- Frame and magnetic return path of a solenoid that kicks tennis balls.
- Datum: top of the base plate, under the middle of the coil and its foam ring together; the plunger's axis is 18 mm up and runs fore and aft.
- Coil: 35 mm across, 47.7 mm long, with a foam ring that needs 2.3 mm at its front end.
- Plunger: steel, 12 mm. Two plastic guides snap into 15 mm holes, one at each end of the coil; each has 3.2 mm between flange and barb.
- Plate: 3 mm dowels 40.5 mm ahead and behind; M4 screws from below at the same distances, 10 mm to each side.
- Load: 44 N pull; at the end of the stroke up to 680 N forward on the rear guide.
- Room: 43 mm wide, 50 mm high.
- Dry interior, outdoor air. 100 a year.

The frame must carry flux as well as force, so it is steel. A strip 40 x 3 mm has 120 mm², slightly more than the plunger's 113, so it doesn't choke the field.

I fold one laser-cut strip to a hat: legs 50 mm apart inside, 42 mm high, with a foot at each end. The bends have an inside radius of 3 mm, one thickness, which asks for the cold-forming grade S355MC. Folding shifts holes, so both guide seats are reamed in line afterwards and the dowel holes drilled.

The end stop decides the strength. Even if the rear leg stood alone, 680 N at 16.5 mm above the foot's middle gives 11.2 N m, and with a section modulus of 60 mm³ that is 187 MPa, about half of yield.

Four 5.4 mm holes in the feet take M4 clinch nuts, as nobody can hold a nut there. Zinc plating keeps rust off.

The model, in CadQuery:

```python
"""Yoke."""

import cadquery as cq

PLATE_Z = 17
PLATE_T = 4
FLOOR = PLATE_Z + PLATE_T
KICK_Z = 39
YOKE_GAP = 50
YOKE_T = 3
YOKE_W = 40
YOKE_H = 42
YOKE_FOOT = 21
YOKE_R = 3
YOKE_FEET, YOKE_PIN_HOLE = 81, 3.2
YOKE_HOLES, YOKE_PINS = [(x, y * YOKE_FEET / 2) for y in (-1, 1) for x in (-10, 10)], [(0, y * YOKE_FEET / 2) for y in (-1, 1)]
CLINCH_D, GUIDE_D = 5.4, 15


def bends(body, *heights):
    """The bend edges at the given heights, without those at the ends of the feet."""
    return body.edges("|X").filter(
        lambda e: abs(e.Center().y) < foot - 1 and any(abs(e.Center().z - z) < 0.01 for z in heights)
    )


inner, outer, foot = YOKE_GAP / 2, YOKE_GAP / 2 + YOKE_T, YOKE_GAP / 2 + YOKE_T + YOKE_FOOT

yoke = (
    cq.Workplane("YZ")
    .polyline([
        (-foot, 0), (-inner, 0), (-inner, YOKE_H - YOKE_T), (inner, YOKE_H - YOKE_T), (inner, 0), (foot, 0),
        (foot, YOKE_T), (outer, YOKE_T), (outer, YOKE_H), (-outer, YOKE_H), (-outer, YOKE_T), (-foot, YOKE_T),
    ])
    .close()
    .extrude(YOKE_W / 2, both=True)
)
yoke = bends(yoke, YOKE_T, YOKE_H - YOKE_T).fillet(YOKE_R)
yoke = bends(yoke, 0, YOKE_H).fillet(YOKE_R + YOKE_T)

guide = cq.Workplane("XZ", origin=(0, 0, KICK_Z - FLOOR)).circle(GUIDE_D / 2).extrude(foot, both=True)
clinches = cq.Workplane("XY").pushPoints(YOKE_HOLES).circle(CLINCH_D / 2).extrude(YOKE_T)
pins = cq.Workplane("XY").pushPoints(YOKE_PINS).circle(YOKE_PIN_HOLE / 2).extrude(YOKE_T)

result = yoke.cut(guide).cut(clinches).cut(pins)
```
